Long plastic covers close both sides of a robot's forearm, and water must not get in under them. Design the seal between cover and casting. Datum: wrist axis, x to the rear.

- The cover's foot is a band round three circles: 40 mm radius at (0, 0), and 5.5 mm at (236, ±37.5). Between the screws only the edge of the cover's wall, 2.3 mm wide, presses on the seal.
- The casting's rim under it is 4.5 mm wide. At each screw it reaches 5 mm round the screw's centre.
- Screws at (-35.5, 0), (22, ±35.5), (123, ±37) and (234, ±37.5). Each has a metal collar of 6 mm diameter that holds the cover 1 mm off the casting.
- The screws must stand outside the sealed space.
- Hose-down, IP67.
- Two per robot, 1,200 a year.

The collars fix the gap at 1 mm, so the sheet's thickness sets the squeeze. I take 1.5 mm closed-cell foam, squeezed by a third, which a thin cover can press down without bowing between its screws.

The strip follows the foot, 0.2 mm inside its edge, and is about 4.3 mm wide along the sides. The cover's wall squeezes only the outer 2.1 mm of that; the rest lies free. At each screw it bends inward round the collar and is open to the outside. Water that creeps down a screw therefore stays outside.

Round the collars the web is 3.1 mm wide, with 0.1 mm of room to the metal. Only about 1.9 mm of that bears on the casting's rim; I keep the rest so that the strip doesn't tear when it is handled. These seven bends are the places to watch in the leak test, and so are the long sides midway between screws, where the squeezed strip is hardly wider and the cover is held least.

The outline is symmetrical about x, so one steel-rule die serves both sides of the arm.

CAD program (CadQuery, mm):

```python
"""Forearm gasket."""

import math
import cadquery as cq

SIDES = (1, -1)  # left, right
GASKET = 1.5  # closed-cell foam, free
COLLAR = 6
GASKET_WEB = 3.1
FOOT = [(0, 0, 40), (236, -37.5, 5.5), (236, 37.5, 5.5)]
SCREWS = [(-35.5, 0),
          *[(x, s * y) for x, y in ((22, 35.5), (123, 37), (234, 37.5)) for s in SIDES]]
RIM = 4.5


def hull(circles, inset=0.0):
    """The outline that a band takes round circles (u, v, radius), given anticlockwise."""
    ways = []
    for (u, v, r), (u2, v2, r2) in zip(circles, circles[1:] + circles[:1]):
        ways.append(math.atan2(v2 - v, u2 - u) - math.acos((r - r2) / math.hypot(u2 - u, v2 - v)))

    def on(k, way):
        u, v, r = circles[k % len(circles)]
        return u + (r - inset) * math.cos(way), v + (r - inset) * math.sin(way)

    outline = cq.Workplane("XY").moveTo(*on(0, ways[-1]))
    for k, way in enumerate(ways):
        middle = ways[k - 1] + (way - ways[k - 1]) % math.tau / 2
        outline = outline.threePointArc(on(k, middle), on(k, way)).lineTo(*on(k + 1, way))
    return outline.close()


def notch(spot, r):
    """Two circles that lead from a screw out over the nearest edge of its cover."""
    u, v = spot
    if v:
        # square to the straight side of the foot
        (_, _, big), _, (u2, v2, small) = FOOT
        way = math.atan2(v2, u2) + math.acos((big - small) / math.hypot(u2, v2))
        way = math.copysign(way, v)
    else:
        way = math.pi
    return [(u, v, r), (u + 14 * math.cos(way), v + 14 * math.sin(way), r)]


def opening(lobe):
    """What lies inside the rim under a cover, with a lobe round each screw."""
    inside = hull(FOOT, RIM).extrude(GASKET)
    for spot in SCREWS:
        inside = inside.cut(hull(notch(spot, lobe)).extrude(GASKET))
    outline = inside.faces("<Z").wires().val()
    outline = outline.offset2D(-3.4)[0].offset2D(3.4)[0]
    return cq.Workplane("XY").add(outline).toPending().extrude(GASKET)


def cover_gasket():
    """It runs inside the sleeves' collars, so that every screw stands outside the seal."""
    r = COLLAR / 2 + 0.1
    gasket = hull(FOOT, 0.2).extrude(GASKET).cut(opening(r + GASKET_WEB))
    for spot in SCREWS:
        gasket = gasket.cut(hull(notch(spot, r)).extrude(GASKET))
    return gasket


result = cover_gasket()
```
